- Operators switch and set a dry cabinet at this panel, in the middle of its base. It comes off forwards for service.
- Datum: centreline, foot rail's top, frame's front face; mm.
- Room: 447 between neighbouring panels, 231.9 between rails, 25.4 back to a floor lip.
- Two 5 mm pins, 6 long, hang from the upper rail at ±158, 12.7 back; M4 screws rise through the foot rail below them.
- Display: visible area 66 × 31, centred 149 high, its board on two M3 standoffs at ±40. A 120 × 56 lens is stuck over it.
- Keypad: 124 × 36, adhesive, 91 high, with a 15 × 6 plug behind.
- Snap-in rockers: bodies 32.7 × 51.7 at ±146, 141 high. The right one switches 230 V.
- An M4 earth stud points up at the bottom, 100 right, 12.7 back.
- Cable bundles, 9.6 thick, drop at ±210, 12.7 back.
- 60 yearly; wiped with alcohol.

One tray of 1.21 mm stainless 304 holds the display, keypad and switches, so they can be wired on the bench and fitted together. Laser cutting makes the varied openings without tools, which suits 60 a year; the four flanges are then folded.

- **Fit.** 444 × 229.4 mm leaves 1.5 mm at each side and 2.5 mm above. The panel lifts into that gap as it swings on or off its pins. The 21 mm flanges stop 4.4 mm before the floor lip.
- **Fixing.** Slots of 12 × 5.5 mm above take the pins, and 5.4 mm holes below take clinch nuts.
- **Controls.** The rockers' cut-outs, 33 × 52 mm, leave 0.15 mm round the bodies. The lens hides the standoffs, and the keypad covers the 26 × 8 mm slot for its plug.
- **Earth.** A metal panel with a mains switch needs its own bond, so the lower flange has a 4 mm hole for a clinched stud.
- **Cables.** Notches at both upper corners start 7 mm behind the face and let the bundles stay put.

CAD program (OpenSCAD, mm):

```openscad
// Control panel. The origin lies on the centreline in the front face, 115.95 above the foot rail's top; x points right, y up and z forwards.

$fn = 96;

T = 1.21;  // 18 gauge sheet and its inside bend radius
BEND_R = 1.6;
FOLD = T + BEND_R;
TUBE = 25.4;
HALF = TUBE / 2;
PITCH = 420;
FOOT_H = 50;
POSTS = [for (i = [0:5]) PITCH * (i - 2.5)];
LOW_Z = FOOT_H + HALF;
MID_Z = 320;
STRUT_L = MID_Z - LOW_Z - TUBE;
DIGIT_CUT = [66, 31];
DISPLAY_HOLES = [-40, 40];
STANDOFF_D = 4.2;
LOOM_NOTCH = [26, 7];
CENTRE_W = 444;
PANEL_TOP_GAP = 2.5;
PANEL_D = 21;
PANEL_H = STRUT_L - PANEL_TOP_GAP;
PANEL_Z = -PANEL_TOP_GAP / 2;
CENTRE_SCREW_X = 158;
CLINCH_D = 5.4;
PIN_SLOT = [12, 5.5];
MAIN_LENS_Y = 33;
KEYPAD_Y = -25;
ROCKER_CUT = [33, 52];
ROCKER_X = 146;
ROCKER_Y = 25;
EARTH_X = 100;
eps = 0.1;

module slot(size) {
    hull()
        for (s = [-1, 1])
            translate([s * (size[0] - size[1]) / 2, 0])
                circle(d = size[1]);
}

// One side of the folded sheet, filled down to -depth; r is its bend radius.
module bend_outline(width, depth, r) {
    x = width / 2 - FOLD;
    hull() {
        for (s = [-1, 1])
            translate([s * x, -FOLD])
                circle(r);
        translate([-x - r, -depth])
            square([2 * (x + r), 1]);
    }
}

// A strip along x with both its edges folded down.
module channel(length, width, depth) {
    rotate([90, 0, 90])
        linear_extrude(length, center = true)
            difference() {
                bend_outline(width, depth, FOLD);
                bend_outline(width, depth + eps, BEND_R);
            }
}

// Four flanges.
module pan(w, h, depth) {
    channel(w - 2 * FOLD, h, depth);
    rotate([0, 0, 90])
        channel(h - 2 * FOLD, w, depth);
}

// Hooks over two pins under the sill rail, stands on the foot rail and is screwed through it from below.
module base_panel(width, screw_x, notches) {
    notch_w = LOOM_NOTCH[0];
    notch_from = LOOM_NOTCH[1];
    difference() {
        translate([0, PANEL_Z, 0])
            pan(width, PANEL_H, PANEL_D);
        for (p = notches)
            translate([p[0] - notch_w / 2, p[1] + PANEL_Z - notch_w / 2, -notch_from - PANEL_D])
                cube([notch_w, notch_w, PANEL_D]);
        for (x = [-screw_x, screw_x]) {
            translate([x, 0, -HALF])
                rotate([90, 0, 0])
                    cylinder(d = CLINCH_D, h = PANEL_H);
            translate([x, PANEL_H, -HALF])
                rotate([90, 0, 0])
                    linear_extrude(PANEL_H)
                        slot(PIN_SLOT);
        }
    }
}

module display_cutout() {
    offset(r = 1)
        square([DIGIT_CUT[0] - 2, DIGIT_CUT[1] - 2], center = true);
    for (x = DISPLAY_HOLES)
        translate([x, 0])
            circle(d = STANDOFF_D);
}

difference() {
    base_panel(CENTRE_W, CENTRE_SCREW_X, [for (i = [2:3]) [POSTS[i], PANEL_H / 2]]);
    translate([0, 0, -T - eps])
        linear_extrude(T + 2 * eps) {
            translate([0, MAIN_LENS_Y])
                display_cutout();
            for (x = [-ROCKER_X, ROCKER_X])
                translate([x, ROCKER_Y])
                    square(ROCKER_CUT, center = true);
            translate([0, KEYPAD_Y])
                slot([26, 8]);  // for the keypad's plug
        }
    // for the earth stud
    translate([EARTH_X, -STRUT_L / 2 - eps, -HALF])
        rotate([-90, 0, 0])
            cylinder(r = 2, h = 2 * T + eps);
}
```
